The inner half of a wheelchair's left armrest carries all its load; a plastic cover closes the outer side. Datum: pivot axis and the beam's inner hub face.

- Pivot: a 22 mm journal in a bush, 25 mm outside and 10 long
- A spring washer pack presses inward through a 32 mm shim, 10 outboard of the datum, with 2.3 kN for friction
- Stops: an 8 mm steel plate lies 0.5 mm inboard, with two opposite slots round the axis, radii 16.5 to 27.5, each 142° long; the arm swings 100°
- A 4 × 3 mm magnet near the plate signals the raised arm
- Cover edge: 16 mm outboard at the pivot, toed out 3.4°; from 36 behind to 382 ahead, 72 high at the pivot
- Cover screws, 3.5 mm: four from inboard, 85 ahead and 4 below the axis, 210 ahead and 4 below, 316 ahead and 20 above, 360 ahead and 18 below; one from outboard, 28 behind and 3 below
- An M5 × 25 thumb screw from below, 342 ahead and 31 outboard
- 590 N down at 322 ahead; sideways pushes as well
- 2,000 a year

Hub, stops, screw bosses and a long shallow shell in one piece suit a die casting in A380, with 3 mm walls.

The downward load is 590 N × 0.322 m = 190 N m. Just ahead of the hub 171 N m remain, and the upright wall alone, 3 × 70 mm, would carry them at 70 MPa. Its rims help.

Two cast lugs reach into the slots. Each spans 42°, as 142° of slot less 100° of swing. At 22 mm radius they take 4.3 kN each, or about 31 MPa of shear over some 140 mm² of root round a 4 mm hole. One holds the magnet.

Two ribs run along the arm and rise 11 mm past the edge into the cover, against sideways pushes. The hub is cast with a web across its bore, on which the sprue stands. The bore is then cut and reamed to 25 mm for the bush.

The model, in FreeCAD:

```python
"""Left arm beam.

X points forward and Y up from the pivot axis. Z = 0 is the chair's centre plane: the hub's inner face lies at Z = -201, and outboard is -Z.
The beam is built as a right one, with outboard along +Z, and mirrored at the end.
"""

import math
import FreeCAD as App
import Part
from FreeCAD import Vector

SIDES = (1, -1)  # left, right
CAST_WALL = 3  # die castings
LEAD = 0.5  # the lead-in of bores and shaft ends
ARM_SWING = 100
STOP_PLATE = (31, 8)
STOP_LUG, STOP_LUG_ARC, STOP_R = (17, 25, 28.3), 42, 22  # a lug's inner face, corners and crown
ARM_MAGNET = (4, 3)
ARM = [(-36, -36, 35), (390, -33, 7), (336, 34, 12), (-36, 36, 35)]
ARM_HUB = 201
ARM_FACE = 204
ARM_SPLIT = 217
ARM_TOE = 3.4
ARM_SCREWS = [(85, -4), (210, -4), (316, 20), (360, -18)]
ARM_END_SCREW = (-28, -3)
ARM_RECESS = (328, 0, 8, 22)  # in the inner face: along, up, width, height
STEM = 10
STEM_Z = -4
SADDLES = (272, 342)
BEAM_RIBS = [STEM_Z + s * 7 for s in SIDES]
BEAM_RIB_OUT = 228
POD_CABLE_Z = 12
POD_OUT = 232


def tan(angle):
    return math.tan(math.radians(angle))


def polar(r, angle):
    return r * math.cos(math.radians(angle)), r * math.sin(math.radians(angle))


UP = Vector(0, 0, 1)


def oblong(w, h, r, x=0, y=0):
    return [(x - w / 2, y - h / 2, r), (x + w / 2, y - h / 2, r), (x + w / 2, y + h / 2, r), (x - w / 2, y + h / 2, r)]


def turn(points, angle):
    c, s = polar(1, angle)
    return [(x * c - y * s, x * s + y * c, r) for x, y, r in points]


def corners(points, inset=0.0):
    """Each corner (x, y, radius) of a counter-clockwise outline, moved in by inset, as one point or the three of its arc."""
    out, count = [], len(points)
    for k, (x, y, r) in enumerate(points):
        here = Vector(x, y, 0)
        x0, y0, _ = points[k - 1]
        x1, y1, _ = points[(k + 1) % count]
        before = Vector(x - x0, y - y0, 0).normalize()
        after = Vector(x1 - x, y1 - y, 0).normalize()
        bend = math.atan2(before.cross(after).z, before.dot(after))
        inward = Vector(-before.y - after.y, before.x + after.x, 0).normalize()
        here = here + inward * (inset / math.cos(bend / 2))
        if r and abs(bend) > 1e-3:
            r = max(r - math.copysign(1, bend) * inset, 0.4)
            leg = r * math.tan(abs(bend) / 2)
            out.append([here - before * leg, here + inward * math.copysign(r / math.cos(bend / 2) - r, bend), here + after * leg])
        else:
            out.append([here])
    return out


def outline(points, inset=0.0):
    spots = corners(points, inset)
    edges = []
    for k, spot in enumerate(spots):
        if len(spot) == 3:
            edges.append(Part.Arc(*spot).toShape())
        edges.append(Part.LineSegment(spot[-1], spots[(k + 1) % len(spots)][0]).toShape())
    return Part.Wire(edges)


def prism(points, z0, z1, draft=0.0):
    """The outline from z0 to z1; it narrows toward z1 by the draft."""
    base = outline(points).translated(Vector(0, 0, z0))
    if not draft:
        return Part.Face(base).extrude(Vector(0, 0, z1 - z0))
    end = outline(points, abs(z1 - z0) * tan(draft)).translated(Vector(0, 0, z1))
    return Part.makeLoft([base, end], True, True)


def post(d, z0, z1, x=0, y=0, draft=0.0):
    """A round post along Z; it narrows toward z1 by the draft."""
    base, along, height = Vector(x, y, z0), Vector(0, 0, math.copysign(1, z1 - z0)), abs(z1 - z0)
    if draft:
        return Part.makeCone(d / 2, d / 2 - height * tan(draft), height, base, along)
    return Part.makeCylinder(d / 2, height, base, along)


def turned(points):
    """A half section (r, z) in the XZ plane, revolved about Z."""
    section = [Vector(r, 0, z) for r, z in points]
    return Part.Face(Part.makePolygon(section + section[:1])).revolve(Vector(0, 0, 0), UP, 360)


def bored(at, along, d, depth, kind="drill", lead=0):  # kind: drill, ream or tap (through)
    r = d / 2
    shape = [(0, -0.5), (r, -0.5), (r, depth), (0, depth + (r / tan(59) if kind == "drill" else 0))]
    if lead:
        shape[1:2] = [(r + lead + 0.5, -0.5), (r, lead)]
    return turned(shape).transformed(App.Placement(at, App.Rotation(UP, along)).toMatrix())


def reamed(at, along, d, depth):
    return bored(at, along, d, depth, "ream", LEAD)


def arm_out(base, x):
    return base + x * tan(ARM_TOE)


def level(points, inset, z):
    """The outline in a plane that leans outboard with the arm."""
    lean = App.Placement(Vector(0, 0, z), App.Rotation(Vector(0, 1, 0), -ARM_TOE))
    return outline(points, inset).transformed(lean.toMatrix())


def arm_beam_body(wall):
    steps = [(ARM_FACE + wall, wall + 2), (ARM_SPLIT + 1, wall)] if wall else [(ARM_FACE, 3.5), (ARM_FACE + 2.5, 0.9), (ARM_SPLIT, 0)]
    return Part.makeLoft([level(ARM, inset, z) for z, inset in steps], True, True)


STOP_LUGS = [a - ARM_SWING / 2 for a in (0, 180)]  # the second carries the magnet
LUG_TIP, MAGNET_HOLES = ARM_HUB - STOP_PLATE[1], [polar(STOP_R, a) for a in STOP_LUGS]
ARM_BUSH = (22.05, 25.06, 10)
ARM_WASHER = (22.3, 46, 3)
ARM_SEAT = ARM_HUB + ARM_BUSH[2]
STUD_AT = Vector(SADDLES[1], -33.4, POD_OUT)
BEAM_BORES = [
    reamed(Vector(0, 0, ARM_HUB), UP, 25, ARM_SEAT - ARM_HUB + 1),
    bored(Vector(*ARM_END_SCREW, ARM_HUB), UP, 2.8, 17),
    bored(STUD_AT, Vector(0, 1, 0), 5, 27, "tap"),
]


def beam_rib(y):
    """A rib along the arm, which rises into the cover; it bears a push from the side."""
    x0, x1 = ARM_WASHER[1] / 2 + 2, SADDLES[1] + 2
    root = level(oblong(x1 - x0 + 4, 3.3, 0, (x0 + x1) / 2, y), 0, ARM_FACE + 1)
    crest = level(oblong(x1 - x0 - 2, 2.3, 0, (x0 + x1) / 2 + 1.5, y), 0, BEAM_RIB_OUT)
    return Part.makeLoft([root, crest], True, True)


def slot(x0, x1, y, d, r):
    """A slot along X, open outboard."""
    section = [(y - d / 2, POD_OUT - d / 2, r), (y + d / 2, POD_OUT - d / 2, r), (y + d / 2 + 0.5, POD_OUT + 25, 0), (y - d / 2 - 0.5, POD_OUT + 25, 0)]
    along_x = App.Placement(Vector(0, 0, 0), App.Rotation(Vector(1, 1, 1), 120))  # X to Y, Y to Z, Z to X
    return prism(section, x0, x1).transformed(along_x.toMatrix())


def arm_beam():
    """The arm's inner half carries it."""
    (inner, corner, crown), flank = STOP_LUG, tan(STOP_LUG_ARC / 2)
    lug = [(inner, -inner * flank, 1.5), (corner, -corner * flank, 1.5), (crown, 0, 20), (corner, corner * flank, 1.5), (inner, inner * flank, 1.5)]

    part = arm_beam_body(0).fuse(post(68, ARM_HUB, ARM_FACE + 3.5, draft=-4))

    solid = [prism(oblong(11, 13, 0, x, y), 260, 195, -0.7) if y == STEM_Z else post(11.5, 260, 195, x, y, -0.7) for x, y in ARM_SCREWS]
    solid += [prism(oblong(10, 6.5, 3, ARM_END_SCREW[0] - 1.8, ARM_END_SCREW[1]), 225, 195, -1.5), post(32, ARM_SEAT, 195, draft=-1.5)]
    solid += [post(66.5, 225, 195, draft=-1.5).cut(post(62, 225, 195, draft=1.5))]
    solid += [prism(oblong(22, 3, 0, 18, y), ARM_SEAT - 0.6, 195, -1.5) for y in BEAM_RIBS]
    solid += [prism(oblong(w, 90, 0, x), 195, 245, 1) for x, w in zip(SADDLES, (5, 9.5))]
    solid += [prism(oblong(4.5, 90, 0, 160), 195, arm_out(ARM_FACE, 160) + 7, 1.5)]
    part = part.cut(arm_beam_body(CAST_WALL).cut(solid))  # bosses, ribs and saddles

    part = part.multiFuse([beam_rib(y) for y in BEAM_RIBS] + [prism(turn(lug, a), ARM_HUB + 0.5, LUG_TIP, 1) for a in STOP_LUGS])
    part = part.removeSplitter()

    for x, y in ARM_SCREWS:
        part = part.cut([post(7, arm_out(ARM_SPLIT, x) - 3, 195, x, y, -2), post(3.9, 195, 250, x, y)])
    x, y, w, h = ARM_RECESS
    part = part.cut(prism(oblong(w, h, w / 2 - 0.2, x, y), arm_out(ARM_FACE, x) - 1, arm_out(ARM_FACE, x) + 1, 10))
    part = part.cut([post(ARM_MAGNET[0] + 0.06, LUG_TIP, ARM_SEAT, *p, -1) for p in MAGNET_HOLES])
    part = part.cut([slot(SADDLES[0] - 6, SADDLES[1] + 6, STEM_Z, STEM + 0.15, 0.4), slot(SADDLES[0] - 6, SADDLES[0] + 6, POD_CABLE_Z, 7, 3)])
    part = part.cut(BEAM_BORES)
    return part.removeSplitter()


piece = arm_beam()

result = piece.mirror(Vector(0, 0, 0), Vector(0, 0, 1))
Part.show(result)
```
